The upper housing of a model servo covers the gears, holds the output's upper bearing and hangs the servo in its tray. Origin: centre of the servo's underside; y along, z up.

- Lower housing: seam z 23.8, 40.4 x 19.8 mm; its lips rise 0.7, 38.3 x 17.7 over their outsides.
- Four 2 mm thread-forming screws: x ±7.7, y ±18, tips z 29.2.
- Four rubber mounts: 49 x 10, necks 4.5, slid in from the ends; plate 2.5, underside z 26.6.
- Ball bearing 10 x 3: y 10.2, underside z 34.5; 138 N sideways. The 6 mm output shaft runs up through it to the arm.
- Gear pins 1.5: y -0.9, tip z 34.6, gear's hub ends z 31.95 in a 10 mm recess; y -10.35, tip z 34.8, gear ends z 33.15.
- Their wheels above the seam: y -0.9, 15.1 across, z 30.65 to 33.15; y -10.35, 16.3 across, z 23.85 to 25.85.
- Output wheel: 17.2 across, z 26.1 to 30.3. Its tab (2.4 wide, radius 7.2, to z 32.7) must stop ±100° from +y, at 0.51 N m.
- The arm turns above z 38.9.
- Label: 15.8 x 10.
- 60,000 a year.

Mounting plate and bearing seat belong in one piece, so that the bearing's load reaches the tray without crossing a joint. I mould it in PA6-GF30 and part the mould at the underside of the tabs.

The bearing rests against a shoulder 0.6 mm wide that touches its outer ring only. A conical boss surrounds it and ends at z 38.5, 0.4 mm under the arm.

Bosses hang from the roof to limit the float of the loose gears, with 1.51 mm sockets that steady the pins. The sockets are 0.2 mm deeper than the pin tips, so a long pin can't hold the seam open.

The output wheel nearly fills the width. I hollow the side walls round it to about 0.9 mm rather than widen the case.

Two lugs meet the tab over about 1.7 x 2 mm. At 0.51 N m that is 80 N, or 23 MPa.

The label lies in a recess 0.1 mm deep. The pilot holes run on past the screw tips, to z 32.2.

The part in CadQuery (millimetres):

```python
"""Top case."""

import math
import cadquery as cq

CASE_L, CASE_W, CASE_H = 40.4, 19.8, 36
CORNER_R = 1
DRAFT = 0.5
SEAM_Z = 23.8
WALL = 1
ROOF_WALL = 1.1
SCREW_X, SCREW_Y, POST_R = 7.7, 18, 2.1
CASE_SCREW_D = 2
SCREW_PILOT_D = 1.7
SCREW_PILOT_DEPTH = 8.4
LEAD_IN = 0.3
EDGE_R = 0.2
SEAM_CHAMFER = 0.1
SHOULDER_Z, ARCH_Z, SHOULDER_R = 33, 34.8, 0.5
ROOF_Z, ROOF_W, ROOF_FRONT_Y, ROOF_BACK_Y, ROOF_R = 35.6, 17.3, -13.4, 18.4, 0.7
RAMP_ANGLE, ROOF_SIDE_ANGLE, ROOF_BACK_ANGLE = 55, 5, 12  # from upright
PAD_W, PAD_FRONT_Y, PAD_BACK_Y, PAD_NOTCH_R = 16.8, -0.7, 18.2, 2.6
BOSS_FOOT_D, BOSS_TOP_D, BOSS_H, CROWN_D, CROWN_R, BOSS_Z = 14.6, 12.6, 2, 11.8, 0.3, 38.5
PIP_CIRCLE_R, PIP_D, PIP_H, PIP_STEP, PIPS = 8, 0.6, 0.2, 30, 5
LABEL_W = 15.8
LABEL_L = 10
LABEL_T = 0.1
LABEL_Y = -7.3
LABEL_MARGIN = 0.25
TAB_SPAN, TAB_W, TAB_T, TAB_Z, TAB_R, TAB_ROOT_R = 55, 17.6, 2.5, 26.6, 0.6, 0.8
MOUNT_L, MOUNT_W, MOUNT_D, MOUNT_SLOT = 49, 10, 4.5, 2.8
RIB_W, RIB_L, RIB_H, RIB_NOSE_R = 1.5, 4.4, 1, 0.9
MESH_2 = (0.3, 10, 53, 0.4, 20, 0.15)
MESH_4 = (0.6, 10, 27, 0.2, 25, 0.1)
OUTPUT_Y = 10.2
MIDDLE_Y = OUTPUT_Y - MESH_4[0] * (MESH_4[1] + MESH_4[2]) / 2
SECOND_Y = MIDDLE_Y - MESH_2[0] * (MESH_2[1] + MESH_2[2]) / 2  # the short pin's axis
OVERTRAVEL = 10
DECK_Z = 21.8
GEAR_GAP = 0.5
OUTPUT_GAP = 0.35
GEAR_FLOAT, FACE_PLAY = 0.2, 0.05  # end float on each pin, and the share of it under each gear
WHEEL_1_W = 1
WHEEL_2_W = 2
WHEEL_3_W = 2.5
PINION_3_W = 4.3
PIN_D = 1.5
LONG_PIN_L = 13.8
SHORT_PIN_L = 9.8
PIN_BOSS_D = 3.5
SHORT_BOSS_D = 3.2
LONG_PIN_Z, SHORT_PIN_Z, PIN_HEADROOM = 20.8, 25, 0.2  # each pin is pressed home in the lower housing, and ends short of its socket's roof
SOCKET_PLAY = 0.01
WEB_RECESS = 1.2
WHEEL_4_ROOM_R = 8.95
GEAR_1_Z = DECK_Z + GEAR_GAP + FACE_PLAY
GEAR_2_Z = GEAR_1_Z + WHEEL_1_W + GEAR_GAP
GEAR_3_Z = GEAR_2_Z + WHEEL_2_W + GEAR_GAP
GEAR_TOP_Z = GEAR_3_Z + PINION_3_W + WHEEL_3_W
WHEEL_4_TOP_Z = GEAR_3_Z + PINION_3_W - OUTPUT_GAP
BEARING_BORE = 6
BEARING_D = 10
BEARING_W = 3
BEARING_Z = 34.5
INNER_RING_RELIEF = 0.2
STOP_W = 2.4
LUG_T = 2
LUG_R = 5.5
CORNERS = [(sx * SCREW_X, sy * SCREW_Y) for sx in (1, -1) for sy in (1, -1)]


def lean(height, angle=DRAFT):
    """How far a face at that angle moves sideways over a height."""
    return height * math.tan(math.radians(angle))


def rounded(width, length, radius, y=0, z=0):
    """A rectangle with rounded corners, centred at y and z."""
    return cq.Sketch().rect(width, length).vertices().fillet(radius).moved(cq.Location((0, y, z)))


def room_outline(width, length, post_r, z):
    """The plan of a room in the case, with a screw post in each corner."""
    w, l = width / 2, length / 2
    x, y = SCREW_X - post_r, SCREW_Y - post_r
    mid_x, mid_y = SCREW_X - post_r * math.sqrt(0.5), SCREW_Y - post_r * math.sqrt(0.5)
    return (
        cq.Workplane("XY", origin=(0, 0, z))
        .moveTo(w, -y)
        .lineTo(w, y)
        .lineTo(SCREW_X, y)
        .threePointArc((mid_x, mid_y), (x, SCREW_Y))
        .lineTo(x, l)
        .lineTo(-x, l)
        .lineTo(-x, SCREW_Y)
        .threePointArc((-mid_x, mid_y), (-SCREW_X, y))
        .lineTo(-w, y)
        .lineTo(-w, -y)
        .lineTo(-SCREW_X, -y)
        .threePointArc((-mid_x, -mid_y), (-x, -SCREW_Y))
        .lineTo(-x, -l)
        .lineTo(x, -l)
        .lineTo(x, -SCREW_Y)
        .threePointArc((mid_x, -mid_y), (SCREW_X, -y))
        .close()
        .val()
    )


def arch(drop=0):
    """All that lies under the arched shoulder, lowered by drop."""
    reach = CASE_L / 2 + 1
    end_z = ARCH_Z - (ARCH_Z - SHOULDER_Z) * (2 * reach / CASE_L) ** 2
    return (
        cq.Workplane("YZ", origin=(-CASE_W, 0, 0))
        .moveTo(-reach, end_z - drop)
        .threePointArc((0, ARCH_Z - drop), (reach, end_z - drop))
        .lineTo(reach, 0)
        .lineTo(-reach, 0)
        .close()
        .extrude(2 * CASE_W)
    )


def roof(wall=0):
    """The raised roof with its ramp; with a wall, the room under it."""
    foot_z, top_z = SHOULDER_Z - 0.2 - wall, ROOF_Z - wall
    sections = []
    for z in (foot_z, top_z):
        front = ROOF_FRONT_Y - lean(ROOF_Z - z, RAMP_ANGLE) + wall / math.cos(math.radians(RAMP_ANGLE))
        back = ROOF_BACK_Y + lean(ROOF_Z - z, ROOF_BACK_ANGLE) - wall
        width = ROOF_W + 2 * lean(ROOF_Z - z, ROOF_SIDE_ANGLE) - 2 * wall
        sections.append(rounded(width, back - front, ROOF_R, (front + back) / 2, z))
    return cq.Workplane("XY").placeSketch(*sections).loft(ruled=True)


ceiling_z, lug_z, tab_top = ROOF_Z - ROOF_WALL, WHEEL_4_TOP_Z + OUTPUT_GAP, TAB_Z + TAB_T

# gear room
room_w, room_l, room_lean = CASE_W - 2 * WALL, CASE_L - 2 * WALL, lean(ceiling_z - SEAM_Z)
room = cq.Workplane(
    obj=cq.Solid.makeLoft(
        [
            room_outline(room_w, room_l, POST_R, SEAM_Z),
            room_outline(room_w - 2 * room_lean, room_l - 2 * room_lean, POST_R + room_lean, ceiling_z),
        ],
        True,
    )
)
room = room.intersect(arch(ROOF_WALL).union(roof(ROOF_WALL)))
# walls and posts give way to the output wheel
room = room.union(
    cq.Workplane(
        obj=cq.Solid.makeCone(WHEEL_4_ROOM_R + lean(lug_z - SEAM_Z), WHEEL_4_ROOM_R, lug_z - SEAM_Z, cq.Vector(0, OUTPUT_Y, SEAM_Z))
    )
)

# Body, widest at the tabs, under an arched shoulder
case = (
    cq.Workplane("XY")
    .placeSketch(rounded(CASE_W, CASE_L, CORNER_R, z=TAB_Z))
    .extrude(CASE_H - TAB_Z, taper=DRAFT)
    .intersect(arch())
    .faces(">Z")
    .edges()
    .fillet(SHOULDER_R)
)
skirt = cq.Workplane("XY").placeSketch(rounded(CASE_W, CASE_L, CORNER_R, z=SEAM_Z)).extrude(TAB_Z - SEAM_Z)
case = case.union(skirt).faces("<Z").edges().chamfer(SEAM_CHAMFER)

# Roof, label recess, pad, output boss and its travel marks
case = case.union(roof()).faces(">Z").edges().fillet(EDGE_R)
label = rounded(LABEL_W + 2 * LABEL_MARGIN, LABEL_L + 2 * LABEL_MARGIN, ROOF_R, LABEL_Y, ROOF_Z - LABEL_T)
case = case.cut(cq.Workplane("XY").placeSketch(label).extrude(LABEL_T))
pad_z = ROOF_Z - 0.2
pad = (
    cq.Workplane("XY")
    .placeSketch(rounded(PAD_W, PAD_BACK_Y - PAD_FRONT_Y, ROOF_R, (PAD_FRONT_Y + PAD_BACK_Y) / 2, pad_z))
    .extrude(CASE_H - pad_z)
    .cut(cq.Workplane("XY", origin=(0, MIDDLE_Y, pad_z)).circle(PAD_NOTCH_R).extrude(CASE_H - pad_z))
)
case = case.union(pad)
boss_plane = cq.Workplane("XY", origin=(0, OUTPUT_Y, CASE_H))
case = case.union(
    cq.Workplane(obj=cq.Solid.makeCone(BOSS_FOOT_D / 2, BOSS_TOP_D / 2, BOSS_H, cq.Vector(0, OUTPUT_Y, CASE_H)))
)
case = case.union(boss_plane.circle(CROWN_D / 2).extrude(BOSS_Z - CASE_H))
pip = cq.Solid.makeCone(PIP_D / 2, PIP_D / 4, PIP_H)
for side in (0, 180):
    span = PIP_STEP * (PIPS - 1)
    case = case.union(
        boss_plane.polarArray(PIP_CIRCLE_R, side - span / 2, span, PIPS).eachpoint(lambda loc: pip.moved(loc), True)
    )
case = case.faces(">Z").edges().fillet(CROWN_R)

# Forked tabs, blended into the end walls, and their round-nosed ribs
tabs = cq.Workplane("XY").placeSketch(rounded(TAB_W, TAB_SPAN, TAB_R, z=TAB_Z)).extrude(TAB_T, taper=DRAFT)
tab_lean = lean(TAB_T)
for sx in (1, -1):
    for sy in (1, -1):
        x, y = sx * MOUNT_W / 2, sy * MOUNT_L / 2
        slot = (
            cq.Workplane("XZ", origin=(x, y, TAB_Z))
            .polyline(
                [
                    (-MOUNT_SLOT / 2, 0),
                    (MOUNT_SLOT / 2, 0),
                    (MOUNT_SLOT / 2 + tab_lean, TAB_T),
                    (-MOUNT_SLOT / 2 - tab_lean, TAB_T),
                ]
            )
            .close()
            .extrude(-sy * (TAB_SPAN - MOUNT_L))
        )
        tabs = tabs.cut(
            cq.Workplane(obj=cq.Solid.makeCone(MOUNT_D / 2, MOUNT_D / 2 + tab_lean, TAB_T, cq.Vector(x, y, TAB_Z)))
        ).cut(slot)
case = (
    case.union(tabs)
    .edges("|X")
    .edges(cq.selectors.BoxSelector((-1, -CASE_L / 2, tab_top - 0.01), (1, CASE_L / 2, tab_top + 0.01)))
    .fillet(TAB_ROOT_R)
)
rib = (
    cq.Workplane("YZ", origin=(-RIB_W / 2, 0, tab_top))
    .placeSketch(rounded(CASE_L + 2 * RIB_L, 2 * RIB_H, RIB_NOSE_R))
    .extrude(RIB_W)
    .faces("|X")
    .edges()
    .fillet(EDGE_R)
)
case = case.union(rib).cut(room)

# Bearing seat, with a shoulder for the outer ring only
seat_r, seat_z = BEARING_D / 2, BEARING_Z + BEARING_W
seat = (
    cq.Workplane("XZ", origin=(0, OUTPUT_Y, 0))
    .polyline(
        [
            (0, ceiling_z),
            (seat_r + LEAD_IN, ceiling_z),
            (seat_r, ceiling_z + LEAD_IN),
            (seat_r, seat_z),
            (seat_r - 0.6, seat_z),
            (seat_r - 0.6, seat_z + INNER_RING_RELIEF),
            (BEARING_BORE / 2 + 0.2, seat_z + INNER_RING_RELIEF),
            (BEARING_BORE / 2 + 0.2, BOSS_Z),
            (0, BOSS_Z),
        ]
    )
    .close()
    .revolve(360, (0, 0, 0), (0, 1, 0))
)
case = case.cut(seat)

# Thrust bosses with snug sockets for the gear pins
long_pin = (MIDDLE_Y, PIN_BOSS_D, GEAR_TOP_Z - WEB_RECESS + GEAR_FLOAT - 2 * FACE_PLAY, LONG_PIN_Z + LONG_PIN_L)
short_pin = (SECOND_Y, SHORT_BOSS_D, GEAR_TOP_Z + GEAR_FLOAT - FACE_PLAY, SHORT_PIN_Z + SHORT_PIN_L)
socket_r = (PIN_D + SOCKET_PLAY) / 2
for y, boss_d, boss_z, pin_top in (long_pin, short_pin):
    foot = cq.Vector(0, y, boss_z)
    case = (
        case.union(cq.Workplane(obj=cq.Solid.makeCone(boss_d / 2, boss_d / 2 + 0.1, ceiling_z - boss_z, foot)))
        .cut(cq.Workplane("XY", origin=(0, y, boss_z)).circle(socket_r).extrude(pin_top + PIN_HEADROOM - boss_z))
        .cut(cq.Workplane(obj=cq.Solid.makeCone(socket_r + LEAD_IN, socket_r, LEAD_IN, foot)))
    )

# Lugs that stop the output beyond its commanded travel
lug_h = ceiling_z - lug_z + 0.1
lug_limit = (
    arch(ROOF_WALL / 2)
    .union(roof(ROOF_WALL / 2))
    .intersect(cq.Workplane("XY").box(CASE_W - WALL, CASE_L, 2 * CASE_H))
)
for side in (1, -1):
    lug = (
        cq.Workplane("XY", origin=(side * (LUG_R + CASE_W / 4), OUTPUT_Y - (STOP_W + LUG_T) / 2, lug_z))
        .rect(CASE_W / 2, LUG_T)
        .workplane(offset=lug_h)
        .rect(CASE_W / 2 + 2 * lean(lug_h), LUG_T + 2 * lean(lug_h))
        .loft(ruled=True)
        .rotate((0, OUTPUT_Y, 0), (0, OUTPUT_Y, 1), -side * OVERTRAVEL)
    )
    case = case.union(lug.intersect(lug_limit))

# Pilot holes for the case screws
pilot_lean = lean(SCREW_PILOT_DEPTH) / 2
for x, y in CORNERS:
    foot = cq.Vector(x, y, SEAM_Z)
    case = case.cut(
        cq.Workplane(
            obj=cq.Solid.makeCone(SCREW_PILOT_D / 2 + pilot_lean, SCREW_PILOT_D / 2 - pilot_lean, SCREW_PILOT_DEPTH, foot)
        )
    ).cut(cq.Workplane(obj=cq.Solid.makeCone(CASE_SCREW_D / 2 + 0.1, SCREW_PILOT_D / 2, LEAD_IN, foot)))

result = case
```
